Users change the battery of a small wall-mounted box through this cover, by hand and without tools. Take the middle of the box's front face as datum, y toward the wall and z up: the opening takes the whole −x side beyond x −11.6, from y 17.3 to 34.5 (its edge leans half a degree, to x −11.75 at y 17.3, and turns the corner there with a 1.5 mm radius), and the cover must continue the box's outside, which is 34.5 mm square at mid-depth, grows half a degree a side toward the wall and has 5.5 mm corners. Behind it stands a cell of 15.6 mm diameter at x −7.7, y 25.3. The housing's top and bottom walls, 1.3 mm thick, have windows at x −10.6 to −9.6, 2.4 mm wide about y 25.8; just inside them the frame has slots from y 23.2 to 27.5, free as far as x −8. It carries no load beyond handling in dry rooms, and 200,000 are needed a year.

With no tools allowed, the cover snaps in. It is a channel that wraps round the box's side, 1.3 mm thick, and its side wall is the spring: it bows as the two end walls swing inward. Injection moulded ABS gives it enough flex and matches the housing.

A tab on each end wall reaches into the housing and carries a barb that stands 0.35 mm past the housing's inner wall, in the window. Each tab is 7 mm wide at its root and 3 mm where it lies in the frame's 4.3 mm slot. The barb has 0.15 mm of room behind it, so it drops in fully. Its long slope leads it in.

To open the cover, the user squeezes the ends and pulls with a nail in a notch at either end, 7.5 mm long and 0.42 mm deep at its middle; with the seam, the nail has 0.52 mm. The seam is 0.1 mm all round.

CAD program (CadQuery, mm):

```python
"""Cell cover."""

import math
import cadquery as cq

SIZE = 34.5  # width and height at half depth, and the depth
CORNER = 5.5
WALL = 1.3
ROOM_CORNER = 4.0
DRAFT = 0.5  # degrees, on the deep walls of the mouldings
LEAN = math.tan(math.radians(DRAFT))
SEAM = 0.1  # between pieces that stand still
LEAD_IN = 0.3
COVER_X = -11.6
COVER_Y = 17.3
COVER_CORNER = 1.5
CATCH_Y = 25.8  # middle of the catch and the nail slot
NAIL_SLOT = (0.5, 7.5)
WINDOW_X = (-10.6, -9.6)
WINDOW_WIDTH = 2.4
TAB_WIDTH = (7.0, 3.0)  # at its root, and where it lies in the frame's slot
TAB_X = (-15.5, -9.3)
BARB = 0.35
LATCH_PLAY = 0.15  # behind every barb, so that it drops in
TAB = 1.2


def half(y):
    """Half the shell's width at depth y."""
    return SIZE / 2 + (y - SIZE / 2) * LEAN


def drafted_square(inset, corner, front, back):
    """The shell's outside, or a surface that far inside it, from one depth to another."""
    sections = []
    for y in (front, back):
        width = 2 * (half(y) - inset)
        section = cq.Sketch().rect(width, width).vertices().fillet(corner + half(y) - SIZE / 2).reset()
        sections.append(section.moved(cq.Location(cq.Vector(0, 0, -y))))
    return cq.Workplane("XZ").placeSketch(*sections).loft(ruled=True)


def cover_opening(inset):
    """The cell cover's place, right through along z."""
    front, edge, far = COVER_Y + inset, COVER_X - inset, SIZE
    return (
        cq.Workplane("XY", origin=(0, 0, -SIZE))
        .polyline([(edge - (SIZE - front) * LEAN, front), (edge, SIZE), (-far, SIZE), (-far, front)])
        .close()
        .extrude(2 * SIZE)
        .edges("|Z")
        .edges("<Y")
        .edges(">X")
        .fillet(COVER_CORNER - inset)
    )


wall = half(CATCH_Y) - WALL
top, slot, catch = wall - SEAM, COVER_X - SEAM - NAIL_SLOT[0], WINDOW_X[0] + LATCH_PLAY
barb = [(catch, top - SEAM), (catch, wall + BARB), (catch + 0.25, wall + BARB), (TAB_X[1] - 0.1, top - SEAM)]

cover = (
    drafted_square(0, CORNER, 0, SIZE)
    .cut(drafted_square(WALL, ROOM_CORNER, 0, SIZE))
    .intersect(cover_opening(SEAM))
)
for side in (-1, 1):
    for width, end in zip(TAB_WIDTH, (COVER_X - SEAM, TAB_X[1])):
        tab = (
            cq.Workplane("YZ", origin=(TAB_X[0], CATCH_Y, side * (top - TAB + wall + LEAD_IN) / 2))
            .rect(width, wall + LEAD_IN - (top - TAB))
            .extrude(end - TAB_X[0], taper=DRAFT)
        )
        cover = cover.union(tab)
    # a nail pulls here while the cover's ends are squeezed
    nail_slot = cq.Workplane("XY", origin=(slot / 2, CATCH_Y, side * (top + SIZE) / 2)).box(
        -slot, NAIL_SLOT[1], SIZE - top
    )
    hook = (
        cq.Workplane("XZ", origin=(0, CATCH_Y, 0))
        .polyline([(x, side * z) for x, z in barb])
        .close()
        .extrude(WINDOW_WIDTH / 2 - SEAM, both=True)
    )
    cover = cover.cut(nail_slot).union(hook)
cover = cover.intersect(drafted_square(0, CORNER, 0, SIZE))

result = cover
```
